Under the plastic deck of a pallet conveyor curve, six belt rollers need a firm base that also ties the frame's inner corner post to its two beams. Positions are in mm from the inner corner, inward along both edges; each pair also applies with its values swapped.

- Four arc rollers: radius 142, at 11.25°, 33.75°, 56.25° and 78.75°. Their 10 mm axle shoulders enter 3 mm from above and place the rollers; an M8 nut and washer clamp from below.
- Two outer rollers: (188.5, 33.75). The same shoulders, but placed by threads in the rails below.
- M5 deck screws pass at (21, 9), (72, 9), (10, 195), (87, 195).
- M6 screws into post and rails: (61, 9), (61, 195).
- The post's top and both rails, which end 95 from the corner, support it at one level. The beams stand at 210.
- Loads: 80 N sideways on a roller, 8.5 above the top face; 470 N between post and beams.
- 600 a year.

Eighteen holes must agree with rollers, deck and frame, so I cut them all in one laser pass from flat sheet. The material is 5052-H32, anodised black.

The axle shoulders set the thickness. They enter 3 mm, so in a plate of 3 mm or less the washer would meet the shoulder before it clamped. I take 4 mm. A roller's pull gives 80 × 10.5 = 840 Nmm at mid-plate. Over the 45 mm between neighbouring holes that is 7 MPa.

The arc rollers' holes are 10.2 mm, close on their shoulders. The outer rollers' are 11 mm, because the rails' threads place those axles and the plate must not fight them. Screw holes are 6.6 mm.

The outline stops 0.5 mm short of the beams. Its outer corner is cut off between the rails' ends, and a triangular window near the inner corner saves about 30 g.

CAD program (OpenSCAD, mm):

```openscad
// Roller plate. Carries the rollers' axles, metal on metal, and ties the corner post to both beams.

$fn = 96;

TRACK = 240;
CLEAR_6 = 6.6;  // M6 clearance hole, ISO 273 medium
BEAM_W = 45;
FRAME = TRACK + 15;
DECK = FRAME - BEAM_W;
POST_T = 18;
CROSS_X = 72;
BELT_D = 9.6;
ARC_R = 142;
ARC_COUNT = 4;
ARC_STEP = 90 / ARC_COUNT;
ARC_ROLLER_ROOT = 46;
OUTER_ROLLER_ROOT = 34;
ARC_PITCH_R = (ARC_ROLLER_ROOT + BELT_D) / 2;
OUTER_PITCH_R = (OUTER_ROLLER_ROOT + BELT_D) / 2;
PINCH_ANGLE = 7;  // where the outer rollers meet the belt on the end rollers
DECK_GAP = 0.5;
// the roller plate under the deck
BASE_T = 4;
BASE_WINDOW = [30, 105];
BASE_R = 6;
BASE_SCREW = 61;
POST_SCREWS = [21, CROSS_X];
RAIL_SCREWS = [10, 87];
RAIL_INSET = 15;
RAIL_TO = 95;
SHOULDER_HOLES = [10.2, 11];  // in the roller plate; the outer rollers' axles are placed by their threads in the rails
eps = 0.01;

function polar(radius, angle) = radius * [cos(angle), sin(angle)];

// The same place on the entry side: mirrored about the corner's diagonal.
function twin(point) = [point[1], point[0]];

function with_twins(points) = concat(points, [for (p = points) twin(p)]);

ARC_ROLLERS = [for (k = [0 : ARC_COUNT - 1]) polar(ARC_R, 180 + (k + 0.5) * ARC_STEP)];
ENTRY_PINCH = ARC_ROLLERS[0] + polar(ARC_PITCH_R + OUTER_PITCH_R, 180 + PINCH_ANGLE);
OUTER_ROLLERS = with_twins([ENTRY_PINCH]);
POST_HOLES = with_twins([for (s = POST_SCREWS) [-s, -POST_T / 2]]);
DECK_HOLES = concat(POST_HOLES, with_twins([for (s = RAIL_SCREWS) [-s, RAIL_INSET - DECK]]));
BASE_HOLES = with_twins([for (y = [RAIL_INSET - DECK, -POST_T / 2]) [-BASE_SCREW, y]]);

module rounded(r) {
    offset(r = r) offset(delta = -r) children();
}

module holes(centres, d) {
    for (p = centres)
        translate([p[0], p[1], -eps])
            cylinder(d = d, h = BASE_T + 2 * eps);
}

module window() {
    near = BASE_WINDOW[0];
    far = BASE_WINDOW[1];
    rounded(BASE_R)
        polygon([[-near, -near], [-far, -near], [-near, -far]]);
}

module plan() {
    edge = DECK - DECK_GAP;
    rounded(2)
        polygon([
            [-DECK_GAP, -DECK_GAP],
            [-edge, -DECK_GAP],
            [-edge, -RAIL_TO],
            [-RAIL_TO, -edge],
            [-DECK_GAP, -edge]
        ]);
}

module roller_plate() {
    difference() {
        linear_extrude(BASE_T) plan();
        translate([0, 0, -eps])
            linear_extrude(BASE_T + 2 * eps) window();
        holes(ARC_ROLLERS, SHOULDER_HOLES[0]);
        holes(OUTER_ROLLERS, SHOULDER_HOLES[1]);
        holes(DECK_HOLES, CLEAR_6);
        holes(BASE_HOLES, CLEAR_6);
    }
}

roller_plate();
```
